The two hinged blades of a drone's propeller are each held by a screw between a hub below and this part above. It closes the top of both hinges.

Datum: rotor axis; z = 0 is the part's underside.
- Hub: a block 32 x 15 mm touches the underside. Two M3 button-head screws, heads 5.7 mm across, go down into it at x = ±6.
- Blade screws at x = ±24: shoulder 3.95 mm across and 10 mm long, head 6.5 x 1.5 mm. The shoulder must end at z = -8.
- Blade roots, 12 mm wide with 9 mm washers, swing beneath at x = ±24.
- Loads at 7,850 rpm: each blade pulls outward with about 610 N, shared equally with the hub, and lifts with 18 N.
- It turns with the rotor, so it must be light and balanced.
- Outdoors, red; 2,000 a year.

Each end carries half a blade's pull, 305 N, and the two ends balance each other through the strap. It is milled from 6061-T6 and anodised red.

The shoulder is 10 mm long and must end at z = -8, so the head has to sit at z = 2. With a 1.5 mm head sunk flush, the strap comes out 3.5 mm thick. The same 7 mm sinks, 1.5 mm deep, take the hub screws.

The weakest section is across a blade screw. There (12 - 4) x 2 + (12 - 7) x 1.5 = 23.5 mm² remain, and 305 N gives 13 MPa.

The outline follows the need: 12 mm round ends over the blade roots, 15 mm round the hub screws to match the block, and a 10.5 mm waist between them to save weight. Fillets of 4 mm join these widths. The shape is the same when turned half a turn, so it balances by itself.

The model, in CadQuery:

```python
"""Hub strap."""

import cadquery as cq

M3_CLEAR = 3.4
PILOT_D = 4
HINGE_R = 24
HUB_SCREWS = 12
HUB_W = 12
STRAP_T, STRAP_WAIST, STRAP_BOSS_D, STRAP_SINK_D, STRAP_SINK = 3.5, 10.5, 15, 7, 1.5
HINGE_SEAT = PILOT_D


def strap_blank():
    waist = cq.Workplane("XY").rect(2 * HINGE_R, STRAP_WAIST).extrude(STRAP_T)
    boss = cq.Workplane("XY").slot2D(HUB_SCREWS + STRAP_BOSS_D, STRAP_BOSS_D).extrude(STRAP_T)
    ends = (
        cq.Workplane("XY")
        .pushPoints([(HINGE_R, 0), (-HINGE_R, 0)])
        .circle(HUB_W / 2)
        .extrude(STRAP_T)
    )
    return (
        waist.union(boss)
        .union(ends)
        .edges("|Z")
        .filter(lambda e: abs(abs(e.Center().y) - STRAP_WAIST / 2) < 0.01)
        .fillet(4)
    )


strap = (
    strap_blank()
    .faces(">Z")
    .workplane(origin=(0, 0, STRAP_T))
    .pushPoints([(HUB_SCREWS / 2, 0), (-HUB_SCREWS / 2, 0)])
    .cboreHole(M3_CLEAR, STRAP_SINK_D, STRAP_SINK)
    .faces(">Z")
    .workplane(origin=(0, 0, STRAP_T))
    .pushPoints([(HINGE_R, 0), (-HINGE_R, 0)])
    .cboreHole(HINGE_SEAT, STRAP_SINK_D, STRAP_SINK)
)

result = strap
```
